Two of these stop the piston of an electric cylinder from turning with its screw. The 51 mm piston slides in a 52 mm aluminium barrel that has two opposite grooves, 10.2 mm wide, with their floors 29 mm from the axis. Each key sits in a pocket of the aluminium piston, cut to suit it, which may reach down to 20 mm from the axis and lie between 2 and 31 mm from the piston's end. The screw's torque on the piston is 4.2 N m continuous and 12.6 N m at peak, either way round. Sliding speed reaches 500 mm/s over a 300 mm stroke, with some grease present. Six cylinders go into each machine and six machines are built a year, so 72 keys are needed.

The torque reaches the groove flanks about 27 mm from the axis, so each of the two keys takes 12.6 / (2 × 0.027) = 233 N at peak. The partner is an aluminium groove, which a metal key would wear; acetal slides on it and is the cheaper side to replace.

The key is 24 mm long, 10 mm wide and 7.8 mm high, with rounded corners that an end mill also leaves in the pocket. The groove's flanks leave the round bore 25.5 mm from the axis, and the key's chamfer starts at 28.3 mm. About 16 × 2.8 mm of flank therefore bears in the groove, so the peak pressure is about 5 MPa and a third of that at rated torque. Its wear life at full speed is to be tested.

It is milled 0.08 mm over the pocket's size each way, so it presses in and needs no screw. That leaves 0.06 mm a side in the groove. The top stays 0.2 mm off the groove's floor, and its edges are chamfered by 0.5 mm.

CAD program (build123d, mm):

```python
"""Guide key. It stands on z = 0, the pocket's floor, 21 mm from the cylinder's axis; z points outward and x along the piston."""

import math
from build123d import *

LEAD_IN = 0.5


def box_corners(u0, u1, v0, v1, r=0):
    return [(u0, v0, r), (u1, v0, r), (u1, v1, r), (u0, v1, r)]


KEYWAY_R = 29
GUIDE_W = 10
GUIDE_L = 24
GUIDE_FLOOR = 21


def outline(corners, plane=Plane.XY):
    """A face through corners (u, v) or (u, v, radius)."""
    face = Face(Wire.make_polygon([c[:2] for c in corners]))
    for u, v, r in (c for c in corners if len(c) > 2 and c[2]):
        face = face.fillet_2d(r, [min(face.vertices(), key=lambda p: math.hypot(p.X - u, p.Y - v))])
    return plane.location * (face if face.normal_at().Z > 0 else -face)


def inset(corners, walls):
    """The corners of an anticlockwise outline whose sides have moved in, each by its wall; radii follow."""
    walls = walls if isinstance(walls, list) else [walls] * len(corners)
    out = []
    for k, c in enumerate(corners):
        a, b, d = Vector(*corners[k - 1][:2]), Vector(*c[:2]), Vector(*corners[(k + 1) % len(corners)][:2])
        u, v = (b - a).normalized(), (d - b).normalized()
        turn = u.cross(v).Z
        p = b + (v * walls[k - 1] - u * walls[k]) / turn
        out.append((p.X, p.Y, max(c[2] - math.copysign(1, turn) * walls[k], 0) if len(c) > 2 and c[2] else 0))
    return out


def slab(corners, z0, z1, mode=Mode.ADD):
    extrude(outline(corners, Plane.XY.offset(z0)), amount=z1 - z0, mode=mode)


GUIDE = box_corners(-GUIDE_L / 2, GUIDE_L / 2, -GUIDE_W / 2, GUIDE_W / 2, 4)
GUIDE_H, GUIDE_GRIP = KEYWAY_R - GUIDE_FLOOR - 0.2, 0.04  # pressed into its pocket

with BuildPart() as key:
    slab(inset(GUIDE, -GUIDE_GRIP), 0, GUIDE_H)
    chamfer(key.edges().group_by(Axis.Z)[-1], LEAD_IN)

result = key.part
```
